Between the front and rear arms of a quadcopter, the gap at each flank of the electronics bay must be closed against dust and spray. One design should serve left and right, so the need is 400 a year.

Measure from the rotor centre, x outward, y aft, z up from the bay's floor, in mm. Floor and deck are 30 apart, and both have a straight edge at x 41.5. Toward each end the edge turns outward at y ±72 and runs along an arm bracket, 13.5 from the arm's line. The arm lines pass through pivots at (73.5, ±111), 35° off the x axis. The brackets are 24 wide and end 41 inboard of the pivots.

M3 screws come down through the deck at (37.5, 0) and (35.5, ±58). Another comes up through the floor at (37.5, 0); it is one of six that carry a 1.5 kg battery. Speed controllers fill the bay out to x 31.

I make this a 1.4 mm wall, 30 mm high once fitted, that follows the plates' edge. It is symmetrical fore and aft, so the same piece turned round fits the other flank. PA12 powder printing needs no mould, and paint finishes it.

At each end the wall turns outward and overlaps the bracket by 6.5 mm, with a gap of 0.1 mm. Spray then has no straight way in.

Powder printing scatters by about 0.3 mm. The thin ends spring aside if they touch the bracket, but the height has no play: drawn at 30 mm, a print could come out at 30.3 mm and hold the deck off the arm brackets. So wall and middle boss are drawn 0.3 mm longer at the lower end, and come out between 30.0 and 30.6 mm high. Each print is then rubbed down there to between 29.9 and 30.0 mm before the inserts go in, and its upper and lower edges stay free of paint.

The middle boss runs the full height and has an M3 insert at each end. The battery's weight pulls on its lower one with only about 2.5 N in a hover, and the boss stands between floor and deck like a post. The other two bosses are needed only at the top. They are 9 mm high, stay 0.7 mm outside the controllers, and join the wall by a solid web. All insert holes are 4 mm wide and 7 mm deep; the lower one is drawn 0.3 mm deeper, for what is rubbed off.

The part in CadQuery (millimetres):

```python
"""Side fairing."""

import math
import cadquery as cq

BAY = 30
BODY_HALF = 41.5
EAR_HALF, EAR_ROOT_R = 13.5, 8  # along the arm, from its pivot
SIDE_SCREW_X = 37.5
FAIRING_SCREWS = [(s * x, y) for x, y in ((28, -105), (35.5, -58), (35.5, 58)) for s in (1, -1)]
PIVOT_X, PIVOT_Y = 73.5, 111
SWEEP = 35
FAIRING_WALL = 1.4
STOCK = 0.3  # at the lower end, below the bay's floor; each print is rubbed down to fit
WING_END = -34.5
BOSS_D = 7.6
BOSS_HIGH = 9
INSERT_D = 4
INSERT_HOLE = 7


def on_ear(x, y):
    """A point of the rear left ear, given along and across its arm."""
    c, s = math.cos(math.radians(SWEEP)), math.sin(math.radians(SWEEP))
    return PIVOT_X + x * c - y * s, PIVOT_Y + x * s + y * c


def ear_root(y, side):
    """Where the ear's edge at y meets the body's side."""
    return (side - on_ear(0, y)[0]) / math.cos(math.radians(SWEEP))


def wing(inset):
    """The end and the root of the rear wing's face, inset from the outline."""
    y = -EAR_HALF + inset
    return [on_ear(WING_END, y), on_ear(ear_root(y, BODY_HALF - inset), y)]


def front(points):
    return [(x, -y) for x, y in points]


outer, inner = wing(0), wing(FAIRING_WALL)
wall = (
    cq.Workplane("XY", origin=(0, 0, -STOCK))
    .polyline([*outer, *front(outer[::-1]), *front(inner), *inner[::-1]])
    .close()
    .extrude(BAY + STOCK)
)
wall = (
    wall.edges("|Z")
    .filter(lambda e: abs(e.Center().x - BODY_HALF) < 0.01)
    .fillet(EAR_ROOT_R)
)
wall = (
    wall.edges("|Z")
    .filter(lambda e: abs(e.Center().x - (BODY_HALF - FAIRING_WALL)) < 0.01 and abs(abs(e.Center().y) - inner[1][1]) < 0.01)
    .fillet(EAR_ROOT_R + FAIRING_WALL)
)

short = FAIRING_SCREWS[2::2]
side_boss = (
    cq.Workplane("XY", origin=(SIDE_SCREW_X, 0, -STOCK))
    .circle(BOSS_D / 2)
    .extrude(BAY + STOCK)
)
short_bosses = (
    cq.Workplane("XY", origin=(0, 0, BAY - BOSS_HIGH))
    .pushPoints(short)
    .circle(BOSS_D / 2)
    .extrude(BOSS_HIGH)
)
webs = (
    cq.Workplane("XY", origin=(0, 0, BAY - BOSS_HIGH))
    .pushPoints(short)
    .box(BODY_HALF - short[0][0] - FAIRING_WALL / 2, BOSS_D - 2, BOSS_HIGH, centered=(False, True, False))
)
insert_holes = (
    cq.Workplane("XY", origin=(0, 0, BAY))
    .pushPoints([(SIDE_SCREW_X, 0), *short])
    .circle(INSERT_D / 2)
    .extrude(-INSERT_HOLE)
)
# the lower hole keeps its depth when the stock is gone
lower_hole = (
    cq.Workplane("XY", origin=(SIDE_SCREW_X, 0, -STOCK))
    .circle(INSERT_D / 2)
    .extrude(STOCK + INSERT_HOLE)
)

result = (
    wall.union(side_boss)
    .union(short_bosses)
    .union(webs)
    .cut(insert_holes)
    .cut(lower_hole)
)
```
